In a parallelogram arm, the lower link keeps the elbow upright and is pressed lengthwise with up to 14 kN. Taking the rear pivot as datum, 45 mm round bosses cross the link at 0 and 850 mm; a pad with an M8 thread for a rubber buffer's stud sits on its top at 75 mm, and two trim plates lie against its flanks behind the pivot, beginning 55 mm back. At both pivots the link moves between cheeks 110 mm apart, and behind the rear one each flank must leave room for its 8 mm trim plate; it works indoors, and 120 are needed a year.

Length and boss size settle this part more than strength does. I use 60 × 60 × 4 mm square tube in S355. A 45.2 mm hole for each boss leaves 7.4 mm of side wall above and below it; in a 50 mm tube only 2.4 mm would remain to weld to. At the hole, 14 kN on the remaining 490 mm² is about 28 MPa, before the welded boss adds its share.

With an 8 mm plate on each flank the link is 76 mm wide, which passes between the cheeks. The tube runs from 112 mm behind the rear pivot, where the trim plates are welded on, to 35 mm beyond the front one.

A 9 mm hole in the top wall lies under the buffer pad's thread. The tube is sawn to length, and the boss holes are milled from each side.

CAD program (FreeCAD, mm):

```python
"""Link tube."""

import FreeCAD as App
import Part
from FreeCAD import Vector

ARM_LENGTH = 850
CLEAR = {4: 4.5, 5: 5.5, 6: 6.6, 8: 9, 10: 11, 12: 13.5, 16: 17.5}
SLIP = 0.2  # play where pieces are fitted up for welding
LINK, LINK_WALL, LINK_TAIL, LINK_NOSE, LINK_BOSS, LINK_BUFFER_X = 60, 4, -112, 35, 45, 75  # the buffer's pad sits at LINK_BUFFER_X


def drill(shape, places, out, d, depth):
    """Holes from faces; each place looks out of its face."""
    # start 1 mm clear of the face
    tools = [Part.makeCylinder(d / 2, depth + 1, p + out, out * -1) for p in places]
    return shape.cut(tools)


def rounded_bar(w, h, r, length):
    bar = Part.makeBox(length, w, h, Vector(LINK_TAIL, -w / 2, -h / 2))
    return bar.makeFillet(r, [e for e in bar.Edges if e.BoundBox.XLength > length / 2])


def box_tube(w, h, wall, length):
    outer = rounded_bar(w, h, 2 * wall, length)
    return outer.cut(rounded_bar(w - 2 * wall, h - 2 * wall, wall, length))


tube = box_tube(LINK, LINK, LINK_WALL, ARM_LENGTH + LINK_NOSE - LINK_TAIL)
# through both side walls
tube = drill(tube, [Vector(x, -LINK / 2, 0) for x in (0, ARM_LENGTH)], Vector(0, -1, 0), LINK_BOSS + SLIP, 2 * LINK)
# through the top wall only
tube = drill(tube, [Vector(LINK_BUFFER_X, 0, LINK / 2)], Vector(0, 0, 1), CLEAR[8], 2 * LINK_WALL)

result = tube
Part.show(result)
```
